An overhead switch is worked from the floor with a hook stick. A stick only pulls well, so the bar needs a place to hook on at each side of its pivot, one for on and one for off. It turns 45°.

Switching takes an estimated 8.1 Nm before friction, and the pull must stay under 150 N. The bar must also stand a 150 N pull at either end, part of it square to the swing if the stick slants.

Measure x from the pivot and z from the top of the right-hand support leg. The legs are 42 mm wide: one at x 16 to 19, top at z 0, the other at x -19 to -16, top at z 5. A fixed padlock bracket, 35 mm out under the left side, rises to z -0.75.

The ends may sweep to x 180 and x -100. Dry indoor use, 3,000 a year.

Two eyes on one flat bar let the stick pull either way. Under 150 N, 8.1 Nm needs at least 54 mm of lever before friction. The short eye is 80 mm from the pivot and takes 101 N. The long eye, at 135 mm, takes 60 N. Both are 22 mm holes.

Friction and a slanting stick set the 80 mm. At 57 mm, a square pull of 150 N would give 8.55 Nm, which leaves only 0.45 Nm for friction. On a 30° slant, 130 N is left in the plane of swing and would give 7.4 Nm, 0.7 Nm too little even without friction. At 80 mm the square pull gives 12 Nm and the slanted one 10.4 Nm, which leaves 3.9 and 2.3 Nm for friction. The round end reaches x -98, 2 mm inside the sweep it is allowed.

The bar is 3 mm S355, laser-cut, bent, and zinc plated after welding to its legs. It is 42 mm wide over the legs and narrows to 36 mm at the eyes. A notch in one edge, 10 mm deep between the legs, leaves 32 mm beside the right leg. There a pull in the plane of swing gives 150 × 119 / 512 = 35 MPa. On a 30° slant, half of it comes square to the bar and gives 75 × 119 / 48 = 186 MPa. The part in the plane of swing adds 130 × 119 / 512 = 30 MPa, which makes 216 MPa against a 355 MPa yield.

A 5 mm joggle between the legs meets their different heights and carries the short end 5.75 mm above the padlock bracket.

The part in FreeCAD (millimetres):

```python
"""Handle bar."""

import math

import FreeCAD as App
import Part
from FreeCAD import Vector

LEVER = 3
CHANNEL_X = 17.5
CHANNEL_W = 42
JOGGLE = 5
EYES = (-80, 135)  # the short one leaves pull for friction and a slanting stick

half = CHANNEL_W / 2

# Bent sheet seen on edge
mitre = LEVER / 2 * math.tan(math.atan2(JOGGLE, 4 + 13) / 2)
section = Part.makePolygon([Vector(x, -half, z) for x, z in (
    (-100, JOGGLE), (-13 - mitre, JOGGLE), (4 - mitre, 0), (160, 0),
    (160, LEVER), (4 + mitre, LEVER), (-13 + mitre, JOGGLE + LEVER), (-100, JOGGLE + LEVER),
    (-100, JOGGLE))])
strip = Part.Face(section).extrude(Vector(0, CHANNEL_W, 0))


def bends(shape, *heights):
    """Edges across the strip at the joggle, at the given heights."""
    return [e for e in shape.Edges
            if e.BoundBox.YLength > 1 and abs(e.CenterOfMass.x) < 20
            and any(abs(e.CenterOfMass.z - h) < 1e-4 for h in heights)]


# the inside radius is one thickness
strip = strip.makeFillet(LEVER, bends(strip, LEVER, JOGGLE))
strip = strip.makeFillet(2 * LEVER, bends(strip, 0, JOGGLE + LEVER))

# Outline seen from above, with a round end about each eye
left, right = EYES
near = Part.makePolygon([Vector(left, -18, 0), Vector(-20, -half, 0),
                         Vector(20, -half, 0), Vector(right, -18, 0)])
far = Part.makePolygon([Vector(right, 18, 0), Vector(20, half, 0),
                        Vector(-20, half, 0), Vector(left, 18, 0)])
right_end = Part.Arc(Vector(right, -18, 0), Vector(right + 18, 0, 0), Vector(right, 18, 0)).toShape()
left_end = Part.Arc(Vector(left, 18, 0), Vector(left - 18, 0, 0), Vector(left, -18, 0)).toShape()
outline = Part.Wire(near.Edges + [right_end] + far.Edges + [left_end])
handle = strip.common(Part.Face(outline).extrude(Vector(0, 0, 10)))

for x in EYES:
    handle = handle.cut(Part.makeCylinder(22 / 2, 12, Vector(x, 0, -1)))

notch = 2 * CHANNEL_X - LEVER
handle = handle.cut(Part.makeBox(notch, 20, 12, Vector(-notch / 2, half - 10, -1)))

result = handle.removeSplitter()
Part.show(result)
```
